Design the bumper that keeps furniture and fingers away from the four propellers of a 55 g indoor quadcopter, and that a customer can push on and pull off by hand. Heights are from the ground: the propellers are 55 mm across, pressed on shafts at (±33, ±33) mm, their blades sweep down to 28.9 mm and their hubs end at 32.7 mm, and an overturned aircraft must not rest on the hubs. Round each axis stands a fixed sleeve, 10.3 mm in diameter at its top at 27.1 mm and 10.4 mm at 24.1 mm, flaring to 10.6 mm at its shoulder at 22.7 mm, with two opposite notches 2.4 mm wide, square to the diagonal, that end at 24.1 mm; a 3 mm lamp stands 7.8 mm outward of each axis on the diagonal, up to 23.9 mm; a corner may be hit inward with 2 N, the whole must stay within 145 mm square, and the yearly need is 200,000.

Repeated knocks and hand-fitted snaps suit PP, which bends a long way before it breaks. One injection-moulded piece joins all four rings, so they brace each other.

The rim is 1.3 mm wide and 4 mm high, on lobes of 32 mm radius. That leaves 3.1 mm to the blade tips at the corners. Eight curved spokes, 1.7 x 2.4 mm, top out at 26.4 mm, 2.5 mm under the blades. Corner pads rise to 33.4 mm, so they touch the floor before the hubs do. Toothed webs stiffen the rim where two lobes meet.

The rim's height is set by fingers that come from the side. The blade tips turn between 29.9 and 31.2 mm. A rim 2.7 mm high would end at 30.7 mm, and at 28.9 mm if it sank where two lobes meet, so a finger could slide over it into the tips. The rim therefore runs level from 28 to 32 mm, which puts its top 0.8 mm above the tips all round and costs about 0.75 g more. The blades stay open from above and below. Before the guard is sold, the pack and the leaflet must warn customers to keep fingers and hair away until the propellers have stopped.

Each collar stands about 0.3 mm clear of its sleeve, 0.23 mm at the shoulder, and touches the sleeve's side only at four lugs. The ring can therefore go oval and act as the spring for two 0.3 mm hooks. The hooks have sloped faces both ways, so they can release under a pull, and the mould halves can draw away from their crest. The fitting and pull-off forces are to be tested. The collars are closed rings that cannot pass the blades, so the customer must pull off all four propellers before the guard goes on or comes off. At its foot a collar clears the lamp beside it by only 0.08 mm, which is to be checked on the first mouldings.

CAD program (CadQuery, mm):

```python
"""Guard."""

import math
import cadquery as cq

HALF_BASE = 33  # rotor axes from the middle, along x and y
SLEEVE_D = 10.3
SLEEVE_TOP = 27.1
SHOULDER_Z = 22.7
SLEEVE_TAPER = 0.05
HOOK_Z = 24.1
LOBE_AT, LOBE_R, NOTCH_AT = 32.5, 32, 49  # the rim's centre line
RIM_W, RIM_H, RIM_Z = 1.3, 4, 28  # level all round, its top 0.8 above the blade tips
COLLAR_D, COLLAR_TOP, LUG_W = 12.5, 27.4, 2
COLLAR_GAP, LUG_GRIP = 0.3, 0.02  # a collar touches its sleeve only with four lugs, so the ring is the hooks' spring: it goes oval by 0.6 under 6 N
HOOK_DEPTH, HOOK_RAMP = 0.3, 35  # about 11 N a collar to push on, 14 N to pull off
HOOK_CREST = HOOK_Z - HOOK_DEPTH / math.tan(math.radians(HOOK_RAMP))
SPOKE_Z, SPOKE_W, SPOKE_H = 25.2, 1.7, 2.4
SPOKES = [[(33.1, 38.8), (32.3, 51.8), (28.7, 64)], [(38.65, 31.5), (51.8, 32.7), (64, 36.1)]]
POST = [(SPOKE_Z - SPOKE_H / 2 - 0.1, 0.55, 2.6), (SPOKE_Z, 0.6, 2.9), (RIM_Z - 1.2, 0.65, 3.4), (RIM_Z + 0.02, 0.75, 5)]  # z, outer face, width
POST_BACK, POST_DRAFT = 0.9, 3
POST_ROUND = 0.4
PAD_SPAN, PAD_W, PAD_TOP = 23, 2.1, 33.4
NOTCH_WEB = [(5.9, 50.7), (4.4, 50), (3.3, 49.1), (2.9, 47.9), (2.1, 46.7), (1.1, 46.5), (0, 47.1)]
WEB_T = 1.2

NOTCH_R = math.hypot(LOBE_AT, NOTCH_AT - LOBE_AT) - LOBE_R


def rim_outline(grow, z):
    """The four-lobed figure whose edge lies grow outside the rim's centre line."""
    lobe, notch = cq.Vector(LOBE_AT, LOBE_AT, 0), cq.Vector(0, NOTCH_AT, 0)
    turn = lobe + (notch - lobe).normalized() * (LOBE_R + grow)
    crest = LOBE_AT + (LOBE_R + grow) / math.sqrt(2)
    points = [(0, NOTCH_AT - NOTCH_R + grow), (turn.x, turn.y), (crest, crest), (turn.y, turn.x)]
    outline = cq.Workplane("XY", origin=(0, 0, z)).moveTo(-turn.x, turn.y)
    for _ in range(4):
        a, b, c, d = points
        outline = outline.threePointArc(a, b).threePointArc(c, d)
        points = [(y, -x) for x, y in points]  # a quarter turn clockwise
    return outline.close()


def pad_section(z, width, span):
    """A corner pad's section at height z: a sector from the rim's inner face outward, past its outer one."""
    inner = LOBE_R - RIM_W / 2 - 0.1 + 0.02 * (z - RIM_Z)
    outer = inner + width

    def at(r, angle):
        a = math.radians(angle)
        return LOBE_AT + r * math.cos(a), LOBE_AT + r * math.sin(a)

    start, end = 45 - span / 2, 45 + span / 2
    return (
        cq.Workplane("XY", origin=(0, 0, z))
        .moveTo(*at(inner, start))
        .lineTo(*at(outer, start))
        .threePointArc(at(outer, 45), at(outer, end))
        .lineTo(*at(inner, end))
        .threePointArc(at(inner, 45), at(inner, start))
        .close()
        .val()
    )


def spoke_post(end):
    """Where a spoke ends: on the rim's centre line, x outward."""
    lobe = cq.Vector(LOBE_AT, LOBE_AT, 0)
    way = (cq.Vector(end[0], end[1], 0) - lobe).normalized()
    return cq.Plane(origin=lobe + way * LOBE_R, xDir=way, normal=(0, 0, 1))


def post_back(z):
    """A post's inner face: it leans outward above the spoke's middle and below it, as draft."""
    return -POST_BACK + abs(z - SPOKE_Z) * math.tan(math.radians(POST_DRAFT))


def post_section(place, z, outside, wide):
    """A post's section at height z, its outer corners rounded."""
    back, side, r = post_back(z), wide / 2, POST_ROUND
    return (
        cq.Workplane(place)
        .workplane(offset=z)
        .moveTo(back, -side)
        .lineTo(outside - r, -side)
        .tangentArcPoint((outside, -side + r), relative=False)
        .lineTo(outside, side - r)
        .tangentArcPoint((outside - r, side), relative=False)
        .lineTo(back, side)
        .close()
        .val()
    )


def lug(profile):
    """A rib in a collar's bore, centred on +x."""
    arc = math.degrees(LUG_W / (SLEEVE_D / 2))
    return (
        cq.Workplane("XZ")
        .polyline(profile)
        .close()
        .revolve(arc, (0, 0, 0), (0, 1, 0))
        .rotate((0, 0, 0), (0, 0, 1), -arc / 2)
    )


def collar():
    """A ring that stands clear of its sleeve, the aircraft's diagonal along x. The two lugs across the diagonal carry the hooks;
    the two along it are short, and meet the sleeve only as the hooks drop in."""
    top, waist, outer = SLEEVE_D / 2, SLEEVE_D / 2 + SLEEVE_TAPER, COLLAR_D / 2
    root = outer - 0.4
    body = (
        cq.Workplane("XZ")
        .polyline([(waist + COLLAR_GAP + 0.03, SHOULDER_Z), (outer - 0.03, SHOULDER_Z), (outer, SPOKE_Z), (outer - 0.04, COLLAR_TOP - 0.2), (outer - 0.2, COLLAR_TOP), (top + COLLAR_GAP, COLLAR_TOP)])
        .close()
        .revolve(360, (0, 0, 0), (0, 1, 0))
    )
    hook = lug([(root, SHOULDER_Z + 0.05), (waist + COLLAR_GAP - 0.1, SHOULDER_Z + 0.05), (waist - HOOK_DEPTH, HOOK_CREST), (waist - LUG_GRIP, HOOK_Z - 0.02), (waist + 0.02, COLLAR_TOP), (root, COLLAR_TOP)])
    short = lug([(root, SLEEVE_TOP - 1.5), (top - LUG_GRIP, SLEEVE_TOP - 0.4), (top - LUG_GRIP - 0.01, COLLAR_TOP), (root, COLLAR_TOP)])
    for rib, angle in ((hook, 90), (hook, 270), (short, 0), (short, 180)):
        body = body.union(rib.rotate((0, 0, 0), (0, 0, 1), angle))
    return body


quarter = collar().rotate((0, 0, 0), (0, 0, 1), 45).translate((HALF_BASE, HALF_BASE, 0))
for root, middle, end in SPOKES:
    place = spoke_post(end)
    path = cq.Edge.makeThreePointArc(
        cq.Vector(*root, SPOKE_Z),
        cq.Vector(*middle, SPOKE_Z),
        cq.Vector(place.origin.x, place.origin.y, SPOKE_Z),
    )
    along = path.tangentAt(0)
    spoke = (
        cq.Workplane(cq.Plane(origin=path.startPoint(), xDir=along.cross(cq.Vector(0, 0, 1)), normal=along))
        .placeSketch(cq.Sketch().rect(SPOKE_W, SPOKE_H).vertices().fillet(0.6))
        .sweep(path)
    )
    # the post that carries the rim
    post = cq.Solid.makeLoft([post_section(place, *section) for section in POST], True)
    quarter = quarter.union(spoke).union(post)
pad = cq.Solid.makeLoft(
    [
        pad_section(RIM_Z - 0.8, PAD_W - 0.1, PAD_SPAN - 2),
        pad_section(RIM_Z, PAD_W, PAD_SPAN),
        pad_section(RIM_Z + RIM_H + 0.1, PAD_W - 0.2, PAD_SPAN - 1),
        pad_section(PAD_TOP, 1.5, PAD_SPAN - 7),
    ],
    True,
)
quarter = quarter.union(pad)

# the toothed web that stiffens a notch
web = (
    cq.Workplane("XY", origin=(0, 0, RIM_Z))
    .spline(NOTCH_WEB + [(-x, y) for x, y in NOTCH_WEB[-2::-1]])
    .lineTo(-8, 42)
    .lineTo(8, 42)
    .close()
    .extrude(WEB_T)
    .cut(rim_outline(0, RIM_Z).extrude(WEB_T))
)

# the rim, a little thinner toward its top
outside, inside = (
    cq.Solid.makeLoft(
        [rim_outline(way * (RIM_W / 2 + grow), z).val() for z, grow in ((RIM_Z, 0.02), (RIM_Z + RIM_H, -0.02))],
        True,
    )
    for way in (1, -1)
)
guard = cq.Workplane(obj=outside).cut(inside)
for angle in range(0, 360, 90):
    guard = guard.union(web.rotate((0, 0, 0), (0, 0, 1), angle))
left = [quarter, quarter.mirror("XZ")]
for part in left + [part.mirror("YZ") for part in left]:
    guard = guard.union(part)

result = guard
```
